- Job: surrounds the propeller of an underwater thruster, raises its thrust at rest and guards the blades.
- Datum: the point on the axis where the axes of three struts meet. Distances run aft.
- Propeller: 108 mm across; its tips sweep from 44 to 59 mm.
- Struts: 6 mm steel tubes at 0, 120 and 240 degrees, leaning 22 degrees aft. Their outer ends lie 70.3 mm from the datum point. On each end sit a washer 8 mm across and an M4 screw's head, which clamp the tube.
- Room: 155 mm across; aft to 105 mm. The vehicle's bracket reaches back to 5 mm.
- Load: 172 N forward, and knocks.
- Sea water. 500 a year; a mould isn't in the budget.

Without a mould, the shape has to come off a lathe, so every surface is round about the axis. I turn it from cast PA6 tube: nylon takes knocks, doesn't corrode, and is kinder than metal to a blade that touches it.

The bore is 111 mm, for a tip gap of 1.5 mm. Soaked nylon can grow by 2 %, which adds 1.1 mm to that gap; it doesn't close on the blades.

The duct is 72 mm long. Its lip is 138.5 mm across, with a 3.5 mm radius, and the tail is 123 mm, so the wall there is 6 mm. Behind the lip the inlet is a cone square to the struts, which lets each hole enter cleanly.

The holes are 5.95 mm, a light press on the tubes. An 8.5 mm counterbore leaves 4 mm of wall and ends level with the tube. The washer then bears on steel, and the nylon carries no screw preload.

The model, in CadQuery:

```python
"""Duct. Its front end is z = 0, 20 mm aft of the brief's datum, and z runs aft.

DUCT_Y and STRUT_CROSS_Y are the places of that end and of the datum along the thruster.
"""

import math
import cadquery as cq

FIT = 0.05  # the holes are so much narrower than the struts
POST_D = 6
DUCT_D, DUCT_TAIL_D, DUCT_BORE, DUCT_L = 138.5, 123, 111, 72
LIP_R, FLARE, THROAT_R, TRAILING_R = 3.5, 20, 50, 1
DUCT_Y = 100
STRUTS, STRUT_LEAN, STRUT_CROSS_Y = 3, 22, 80  # their axes meet on the duct's axis
LEAN_COS, LEAN_SIN = math.cos(math.radians(STRUT_LEAN)), math.sin(math.radians(STRUT_LEAN))
INLET_S = (DUCT_D / 2 - LIP_R) * LEAN_COS + (DUCT_Y + LIP_R - STRUT_CROSS_Y) * LEAN_SIN - LIP_R  # along a strut to the inlet cone, which is square to it
DUCT_SCREW_SEAT_D, DUCT_SCREW_WALL = 8.5, 4
DUCT_SEAT_S = INLET_S + DUCT_SCREW_WALL
STRUT_D = POST_D
DUCT_HOLE_D = STRUT_D - FIT  # a light press in the nylon


def polar(r, degrees):
    return r * math.cos(math.radians(degrees)), r * math.sin(math.radians(degrees))


def turns(count, first=0):
    return [first + 360 * k / count for k in range(count)]


def outward(degrees, r, z=0, lean=0):
    """A place r from the point z on the axis, with its own z pointing away from that point."""
    return (
        cq.Location((0, 0, z), (0, 0, 1), degrees)
        * cq.Location((0, 0, 0), (0, 1, 0), 90 - lean)
        * cq.Location((0, 0, r))
    )


def along_struts(s, origin_y, turn=0):
    """The three places s along the struts, for a piece whose z = 0 lies at origin_y."""
    return [outward(a, s, STRUT_CROSS_Y - origin_y, STRUT_LEAN) for a in turns(STRUTS, turn)]


LIP_CENTRE_R = DUCT_D / 2 - LIP_R
FLARE_START = (LIP_CENTRE_R + polar(LIP_R, FLARE)[0], LIP_R + polar(LIP_R, FLARE)[1])
FLARE_R = (FLARE_START[0] - DUCT_TAIL_D / 2) / (1 - polar(1, FLARE)[0])
INLET_START = (LIP_CENTRE_R - LIP_R * LEAN_COS, LIP_R * (1 - LEAN_SIN))
THROAT_START_R = DUCT_BORE / 2 + THROAT_R * (1 - LEAN_COS)
THROAT_START_Z = INLET_START[1] + (INLET_START[0] - THROAT_START_R) * LEAN_COS / LEAN_SIN

duct = (
    cq.Workplane("XZ")
    .moveTo(LIP_CENTRE_R, 0)
    .radiusArc(FLARE_START, -LIP_R)
    .radiusArc((DUCT_TAIL_D / 2, FLARE_START[1] + polar(FLARE_R, FLARE)[1]), FLARE_R)
    .lineTo(DUCT_TAIL_D / 2, DUCT_L - TRAILING_R)
    .radiusArc((DUCT_TAIL_D / 2 - TRAILING_R, DUCT_L), -TRAILING_R)
    .lineTo(DUCT_BORE / 2 + TRAILING_R, DUCT_L)
    .radiusArc((DUCT_BORE / 2, DUCT_L - TRAILING_R), -TRAILING_R)
    .lineTo(DUCT_BORE / 2, THROAT_START_Z + THROAT_R * LEAN_SIN)
    .radiusArc((THROAT_START_R, THROAT_START_Z), -THROAT_R)
    .lineTo(*INLET_START)
    .radiusArc((LIP_CENTRE_R, 0), -LIP_R)
    .close()
    .revolve(360, (0, 0, 0), (0, 1, 0))
)

seat = cq.Workplane("XY").circle(DUCT_SCREW_SEAT_D / 2).extrude(2 * LIP_R)
hole = cq.Workplane("XY").circle(DUCT_HOLE_D / 2).extrude(-2 * LIP_R)
for place in along_struts(DUCT_SEAT_S, DUCT_Y):
    duct = duct.cut(cq.Workplane(obj=seat.val().moved(place)))
    duct = duct.cut(cq.Workplane(obj=hole.val().moved(place)))

result = duct
```
